On each foot of a walking robot, 40 feet a year, the servo that rolls the ankle must be fixed to a flat deck 34 mm below its output axis, and it arrives from above with the leg. From that axis, the servo's two parallel flanges, 46 mm over their faces, reach 28 mm down and have M2.5 threads 25 mm down at 0, 25 and 51 mm toward the tail, and 2 mm pin holes at 12 and 56.5 mm; housing cheeks stand proud of the flanges down to 21.5 mm. The deck has M3 threads at 2 and 27 mm toward the tail, 14 mm either side of a line 0.2 mm behind the servo's middle, and a cable grommet with a 16 mm lip at 40 mm, 8 mm off the middle to one side on left feet and to the other on right feet; the peak roll torque is 10 N m, and a hard landing puts 160 N on the output axis.

A channel open at the top lets the servo drop in, and 2 mm aluminium 5052-H32 folds into it with two bends.

The legs are 46.4 mm apart inside, so folding error does not pinch the servo. They are too short and stiff to be pulled in by screws: one lies on its flange, and a shim fills the gap at the other. They stop 21.8 mm below the axis, 0.3 mm short of the cheeks.

Screws alone could slip under the torque, so each leg also has two 2 mm holes for spring pins. The pins are 44.5 mm apart on two flanges: 10 N m / (2 x 44.5 mm) = 112 N each. A landing's 160 N on the axis adds about 100 N.

The web has four 3.2 mm holes for the deck's threads. Its 17 x 33 mm slot clears the grommet on either side, so one bracket serves both feet.

The part in CadQuery (millimetres):

```python
"""Heel bracket. Origin on the servo's output axis, midway between the legs; x runs toward the tail, y down to the deck, z along the axis."""

import cadquery as cq

SHEET = 2
M25_CLEAR = 2.7
M3_CLEAR = 3.2
FORK_PLAY = 0.2  # a side
GROMMET_HOLE = 13
GROMMET_LIP = 1.5
HIP_Z = 375
THIGH_Z = -155
SHIN_Z = -161
KNEE_Z = HIP_Z + THIGH_Z
ANKLE_Z = KNEE_Z + SHIN_Z
LEG_CAP_R = 21.5
LEG_FLANGE_Z = 23
LEG_ROW_X, LEG_ROW_Y = (0, 25, 51), 25
FLANGE_DOWEL_X, FLANGE_DOWEL = (12, 56.5), 2
CRADLE_EDGE = LEG_CAP_R + 0.3  # of what lies on a flange
LEG_SOCKET_X = 40
LEG_SOCKET_Z = 8
DECK_Z = 25
HEEL_SPAN, HEEL_SCREW_X, HEEL_SCREW_Z = (-8, 60), (2, 27), 14

LEG_ROWS = [(x, s * LEG_ROW_Y) for x in LEG_ROW_X for s in (1, -1)]
FLANGE_DOWELS = [(x, s * LEG_ROW_Y) for x in FLANGE_DOWEL_X for s in (1, -1)]
HEEL_SCREWS = [(x, z) for x in HEEL_SCREW_X for z in (HEEL_SCREW_Z, -HEEL_SCREW_Z)]


def cradle(web, span, t):
    """A channel over one row of a leg servo's flange holes, in the servo's frame; its web's outer face is at y = web.
    Two spring pins in each flange take the servo's torque and a hard landing: about 210 N at most, of the 1.25 kN that shear one."""
    edge, out = CRADLE_EDGE, LEG_FLANGE_Z + FORK_PLAY + t
    length = span[1] - span[0]
    inside = (
        cq.Workplane("XY", origin=(span[0], edge, 0))
        .box(length, web - t - edge, 2 * (out - t), centered=(False, False, True))
        .edges("|X and >Y")
        .fillet(t)
    )
    channel = (
        cq.Workplane("XY", origin=(span[0], edge, 0))
        .box(length, web - edge, 2 * out, centered=(False, False, True))
        .edges("|X and >Y")
        .fillet(2 * t)
        .cut(inside)
        .edges("|Z and <Y")
        .fillet(3)
    )
    screws = cq.Workplane("XY").pushPoints(LEG_ROWS[::2]).circle(M25_CLEAR / 2).extrude(out + 1, both=True)
    dowels = cq.Workplane("XY").pushPoints(FLANGE_DOWELS[::2]).circle(FLANGE_DOWEL / 2).extrude(out + 1, both=True)
    return channel.cut(screws).cut(dowels)


def make_heel_bracket():
    web = ANKLE_Z - DECK_Z
    slot_width = GROMMET_HOLE + 2 * GROMMET_LIP + 1
    screws = cq.Workplane("XZ").pushPoints(HEEL_SCREWS).circle(M3_CLEAR / 2).extrude(-(web + 1))
    socket = (
        cq.Workplane("XZ")
        .center(LEG_SOCKET_X, 0)
        .slot2D(2 * LEG_SOCKET_Z + slot_width, slot_width, 90)
        .extrude(-(web + 1))
    )
    return cradle(web, HEEL_SPAN, SHEET).cut(screws).cut(socket)


result = make_heel_bracket()
```
